Design the cross-piece of a lifting carriage. It ties two side plates together and passes the load to a locking damper when the air fails. The origin is the damper rod's axis, with X toward the load.

- Side plates: inner faces at Y = ±73 mm. Each offers an M10 screw at X = 83 mm and holes for 12 mm dowels at X = 57 and 109 mm, 8 mm of each dowel lying in the plate.
- Damper rod: an M20 stud with a spherical washer pair, 36 mm across, on each side of the piece. The stud leaves 30 mm for it and must be free to rock.
- The damper stands between two mast channels 60 mm apart, which end at X = 40 mm. A plate closes the gap at X = −31 mm.
- The nut on a piston rod's end begins at X = 142 mm.
- Load: 11.1 kN along the damper, either way.
- 60 a year.

The damper's force acts 83 mm from the middle of the plate fixings, so this piece is a short cantilever. A T-shaped plate of S355, 25 mm thick, does it in one laser-cut part.

The tongue is 46 mm wide and clears each channel by 7 mm. At its root, 46 mm from the rod, 11.1 kN gives 510 N m and about 107 MPa. Inside corners of 8 mm radius ease the stress there. The 22 mm hole lets the M20 stud rock.

The crossbar runs from X = 46 to 120 mm and takes both dowels on each side. Their 52 mm spacing resists the turning moment. The inner dowel carries about 11.6 kN, or 103 MPa in shear, so the M10 screws only have to clamp.

Laser edges are too rough to set the carriage's width. The ends are cut with stock, then milled to 146 mm and drilled.

The part in FreeCAD (millimetres):

```python
"""Bridge. Ties the carriage plates together, and its tongue takes the damper's rod."""

from math import radians, tan
import FreeCAD as App
import Part
from FreeCAD import Vector

PITCH = {4: 0.7, 5: 0.8, 6: 1, 8: 1.25, 10: 1.5, 12: 1.75, 14: 2, 16: 2, 20: 2.5}
CORE = {4: 3.3, 5: 4.2, 6: 5, 8: 6.8, 10: 8.5, 12: 10.2, 14: 12, 16: 14, 20: 17.5}
G18, G14, G38, G12 = 9.73, 13.16, 16.66, 20.96  # ISO 228 pipe threads G1/8, G1/4, G3/8, G1/2
PITCH |= {G18: 0.907, G14: 1.337, G38: 1.337, G12: 1.814}
CORE |= {G14: 11.8, G38: 15.5, G12: 19}
LEAD = 1
CHANNEL_H = 40
MAST_GAP = 60
MAST_OUT = MAST_GAP / 2 + CHANNEL_H
TIP_CUT = 2.3  # milled off the flange tips after welding, where the wear plates run
ROCKER_BORE = 22
WEAR_T = 5
SIDE_PLAY = 0.3
CARRIAGE_IN = MAST_OUT - TIP_CUT + SIDE_PLAY + WEAR_T
PLATE_SCREW = 10
PLATE_TAP = 20
BRIDGE_X = 83
BRIDGE_T = 25
BRIDGE_FROM, BRIDGE_TO, TONGUE_TIP, TONGUE_W, TONGUE_CORNER = 46, 120, -20, 46, 8
DOWEL_X, DOWEL_D, DOWEL_L, DOWEL_IN = (57, 109), 12, 24, 8


def bored(d, depth, origin, inward):
    return Part.makeCylinder(d / 2, depth, origin, inward)


def drilled(d, depth, origin, inward):
    tip = Part.makeCone(d / 2, 0, d / 2 / tan(radians(59)), origin + inward * depth, inward)
    return bored(d, depth, origin, inward).fuse(tip)


def tapped(d, depth, origin, inward):
    core = drilled(CORE[d], depth + 2 * PITCH[d], origin, inward)
    return bored(d, depth, origin, inward).fuse(core)


plate = Part.makeBox(BRIDGE_TO - BRIDGE_FROM, 2 * CARRIAGE_IN, BRIDGE_T, Vector(BRIDGE_FROM, -CARRIAGE_IN, 0))
tongue = Part.makeBox(BRIDGE_FROM - TONGUE_TIP, TONGUE_W, BRIDGE_T, Vector(TONGUE_TIP, -TONGUE_W / 2, 0))
bridge = plate.fuse(tongue).removeSplitter()
corners = [
    e for e in bridge.Edges
    if abs(e.CenterOfMass.z - BRIDGE_T / 2) < 0.001 and abs(e.CenterOfMass.y) < TONGUE_W
]
bridge = bridge.makeFillet(TONGUE_CORNER, corners)
bridge = bridge.cut(Part.makeCylinder(ROCKER_BORE / 2, BRIDGE_T))

for side in (1, -1):
    inward = Vector(0, -side, 0)
    bridge = bridge.cut(tapped(PLATE_SCREW, PLATE_TAP, Vector(BRIDGE_X, side * CARRIAGE_IN, BRIDGE_T / 2), inward))
    for x in DOWEL_X:
        origin = Vector(x, side * CARRIAGE_IN, BRIDGE_T / 2)
        bridge = bridge.cut(drilled(DOWEL_D, DOWEL_L - DOWEL_IN + LEAD, origin, inward))

result = bridge.removeSplitter()
Part.show(result)
```
